A spraying drone needs a tank for 5 litres of crop chemicals, hung under its body. Coordinates: body centre, floor z = 0, rear +y.

- Hangs by four M3 posts at (±84, ±82.5): 8 mm shoulders at z = 377, 4.7 mm shanks 12.8 long below them, 9 mm washers underneath.
- Landing-gear clamps above reach down to z = 384. Legs at y = ±90 leave 104 mm either side of centre.
- Folded arms, 20 mm thick, hang upright at (±77, ±133), and at the sides beyond x = ±136.
- A cross rod passes below at y = 21, top at z = 223.
- Filler neck, 45 mm, welded on at (0, -170, 373), with a 38 mm spigot.
- Outlet grommet for a 16 mm hole, at the lowest point.
- A pump hangs at z = 247 on M3 inserts, 4 x 6 mm, at x = ±21, y = 80 and 128. No leaks there.
- Hard landings triple the weight. 200 a year.

A closed hollow body at 200 a year suits rotational moulding, whose mould is cheap. HDPE resists crop chemicals and welds to the neck. The wall is 2.5 mm.

The neighbours shape it. The hopper is 156 mm wide. Between the legs it bulges to 216 mm for volume, and behind y = 112 it narrows to pass the folded arms. A spout carries the filler forward. I estimate 5.2 litres under the neck.

The bottom slopes to a round sump at z = 233, 10 mm above the cross rod. The tail stays flat for the pump, so a little liquid remains there.

Hollow ears, 13 mm thick, take the posts. That leaves 8 mm inside for powder to flow. Their 6.3 mm holes, with a moulded sleeve round each, give the shanks 0.8 mm either way for scatter in the shrinkage; the shrinkage itself, about 3%, is allowed for in the mould. The ears reach x = ±100, 4 mm short of the legs. That leaves 7.9 mm between sleeve and tip, more than three walls (7.5 mm); at ±98 it would be 5.9 mm, and powder could bridge there.

For the pump, the wall closes over four blind pockets, 3.6 mm wide and 6.5 mm deep. The inserts sit in these, so no screw reaches the liquid. They are set hot and hold by knurls melted into the wall, so the pockets are 0.4 mm narrower than the inserts: a pocket as wide as the insert would give the knurls nothing to melt, and the pump wouldn't be held.

CAD program (FreeCAD, mm):

```python
"""Tank."""

import math
import FreeCAD as App
import Part
from FreeCAD import Vector

SIDES = (1, -1)
BOTTOM_Z = 397
HOOP_Y = 90
SADDLE_X = 84
SADDLE_H = 6.5
SADDLE_BOLT = 7.5
POST_Y = HOOP_Y - SADDLE_BOLT
HOOP_Z = BOTTOM_Z - SADDLE_H
TANK_POST_L = 7
TANK_WALL, TANK_ROUND, TANK_BLEND = 2.5, 12, 1.5
TANK_HALF, TANK_FRONT, TANK_TOP, TANK_KNEE, TANK_TIP, TIP_HALF, OUTLET_Y = 78, -123, 378, 305, 238, 20, -21
SUMP_D, SUMP_Z, SUMP_ROUND = 46, 233, 6
TANK_WAIST, TAIL_HALF, TAIL_TAPER, TANK_REAR, TANK_REAR_HALF, KEEL_Z, KEEL_END = 112, 64, 170, 230, 44, 247, 65  # 5.2 l under the neck
BULGE_X, BULGE_HALF, BULGE_TOP, BULGE_LOW, BULGE_ROUND = 108, 48, 350, 325, 8
FILLER_Y = -170
SPOUT_W = 54
SPOUT_TOP = 373
SPOUT_LIP = 361
SPOUT_LOW = 344
FILLER_HOLE = 38
EAR_X, EAR_W, EAR_T, EAR_ROUND, EAR_HOLE = 100, 36, 13, 5, 6.3  # three walls of room for the powder, between the skins and all round the screw's sleeve
EAR_Z = HOOP_Z - SADDLE_H - TANK_POST_L
OUTLET_HOLE = 16
PUMP_Y = 100
PUMP_HOLES = [(x, y) for x in (-21, 21) for y in (-20, 28)]
INSERT_D = 4
POCKET_D = INSERT_D - 0.4  # leaves the insert's knurls a wall to melt into
INSERT_POCKET = 6.5
POST_SPOTS = [(s * SADDLE_X, t * POST_Y) for t in SIDES for s in SIDES]
PUMP = Vector(0, PUMP_Y, KEEL_Z)


def slot(a, b, radius):
    """A flat slot round the line from a to b."""
    along = (b - a).normalize() * radius
    side = Vector(-along.y, along.x, 0)
    return Part.Face(Part.Wire([
        Part.LineSegment(a - side, b - side).toShape(),
        Part.Arc(b - side, b + along, b + side).toShape(),
        Part.LineSegment(b + side, a + side).toShape(),
        Part.Arc(a + side, a - along, a - side).toShape(),
    ]))


def blend(body, swelling, radius):
    """Join the two and round the edges where their skins meet."""
    joined = body.fuse(swelling).removeSplitter()
    if not radius:
        return joined
    skins = [Part.makeCompound(s.Shells) for s in (swelling, body)]

    def on_both(edge):
        middle = Part.Vertex(edge.valueAt((edge.FirstParameter + edge.LastParameter) / 2))
        return all(middle.distToShape(skin)[0] < 1e-3 for skin in skins)

    return joined.makeFillet(radius, [e for e in joined.Edges if not e.Degenerated and on_both(e)])


def pillow(views, radius, inset):
    """What the given outlines have in common, with all edges rounded, and set in by inset."""
    body = None
    for corners in views:
        face = Part.Face(Part.makePolygon(corners + corners[:1]))
        way = face.normalAt(0, 0) * 500
        outline = face.makeOffset2D(-radius, 2)
        slab = outline.translated(way * -1).extrude(way * 2)
        body = body.common(slab).removeSplitter() if body else slab
    return body.Solids[0].makeOffsetShape(radius - inset, 1e-4, True).removeSplitter()


def both_sides(half):
    return [*half, *((-x, y) for x, y in reversed(half))]


def tank_body(inset):
    """Hopper with a bulge on each side between the legs, the filler spout at the front, and a round sump."""
    nose = FILLER_Y - SPOUT_W / 2
    hopper = pillow([
        [Vector(x, y, 0) for x, y in both_sides([(TANK_HALF, TANK_FRONT), (TANK_HALF, TANK_WAIST), (TAIL_HALF, TANK_WAIST + TANK_HALF - TAIL_HALF), (TAIL_HALF, TAIL_TAPER), (TANK_REAR_HALF, TANK_REAR)])],
        [Vector(x, 0, z) for x, z in both_sides([(TIP_HALF, TANK_TIP), (TANK_HALF, TANK_KNEE), (TANK_HALF, TANK_TOP)])],
        [Vector(0, y, z) for y, z in [(OUTLET_Y - TIP_HALF, TANK_TIP), (OUTLET_Y + TIP_HALF, TANK_TIP), (KEEL_END, KEEL_Z), (TANK_REAR, KEEL_Z), (TANK_REAR, TANK_TOP), (TANK_FRONT, TANK_TOP), (TANK_FRONT, TANK_KNEE + 2)]],
    ], TANK_ROUND, inset)
    bulges = pillow([
        [Vector(x, y, 0) for x, y in both_sides([(BULGE_X, -BULGE_HALF), (BULGE_X, BULGE_HALF)])],
        [Vector(x, 0, z) for x, z in both_sides([(40, BULGE_LOW - 58), (BULGE_X, BULGE_LOW), (BULGE_X, BULGE_TOP), (40, BULGE_TOP + 22)])],
    ], BULGE_ROUND, inset)

    spout = slot(Vector(0, FILLER_Y, SPOUT_LOW - 10), Vector(0, FILLER_Y + 80, SPOUT_LOW - 10), SPOUT_W / 2 - inset)
    spout = spout.extrude(Vector(0, 0, SPOUT_TOP - inset - SPOUT_LOW + 10))
    # side view of the spout, over its sloping floor
    slope = (SPOUT_LIP - SPOUT_LOW) / (TANK_FRONT - nose)
    lip = SPOUT_LIP + inset * math.hypot(1, slope)
    front, back = nose - 10, TANK_FRONT + 25
    side = [(front, lip - slope * (front - nose)), (back, lip - slope * (back - nose)), (back, SPOUT_TOP + 10), (front, SPOUT_TOP + 10)]
    side = [Vector(-SPOUT_W, y, z) for y, z in side]
    spout = spout.common(Part.Face(Part.makePolygon(side + side[:1])).extrude(Vector(2 * SPOUT_W, 0, 0))).removeSplitter()
    spout = spout.makeFillet(4 - inset, [e for e in spout.Edges if e.CenterOfMass.y < TANK_FRONT + 20 and e.BoundBox.YLength > 1])

    sump = Part.makeCylinder(SUMP_D / 2 - inset, SUMP_D, Vector(0, OUTLET_Y, SUMP_Z + inset))
    sump = sump.makeFillet(SUMP_ROUND - inset, [min(sump.Edges, key=lambda e: e.CenterOfMass.z)])

    body = hopper
    for swelling in (bulges, spout, sump):
        body = blend(body, swelling, TANK_BLEND + inset)
    return body


def tank_ears(inset):
    """Hollow, with a moulded sleeve round each screw."""
    ears = []
    reach = EAR_X - EAR_W / 2
    low = EAR_Z - EAR_T + inset
    for y in (POST_Y, -POST_Y):
        ear = slot(Vector(-reach, y, low), Vector(reach, y, low), EAR_W / 2 - inset)
        ear = ear.extrude(Vector(0, 0, EAR_T - 2 * inset))
        ears.append(ear.makeFillet(EAR_ROUND - inset, [e for e in ear.Edges if e.BoundBox.ZLength < 1]))
    holes = [Part.makeCylinder(EAR_HOLE / 2 + inset, 2 * EAR_Z, Vector(x, y, 0)) for x, y in POST_SPOTS]
    return Part.makeCompound(ears).cut(holes)


def tank_shape(inset):
    """The wall closes over four blind pockets for the pump's inserts, so no screw pierces it."""
    shape = blend(tank_body(inset), tank_ears(inset), inset)
    pockets = [Part.makeCylinder(POCKET_D / 2 + inset, INSERT_POCKET + inset, PUMP + Vector(x, y, 0)) for x, y in PUMP_HOLES]
    shape = shape.cut(pockets).removeSplitter()
    if inset:
        pocket_top = KEEL_Z + INSERT_POCKET + inset
        shape = shape.makeFillet(inset, [e for e in shape.Edges if abs(e.CenterOfMass.z - pocket_top) < 1e-3 and e.isClosed()])
    return shape


tank = tank_shape(0).cut(tank_shape(TANK_WALL))
tank = tank.cut([
    Part.makeCylinder(FILLER_HOLE / 2, 2 * TANK_WALL, Vector(0, FILLER_Y, SPOUT_TOP), Vector(0, 0, -1)),
    Part.makeCylinder(OUTLET_HOLE / 2, 2 * TANK_WALL, Vector(0, OUTLET_Y, SUMP_Z)),
])

result = tank.removeSplitter()
Part.show(result)
```
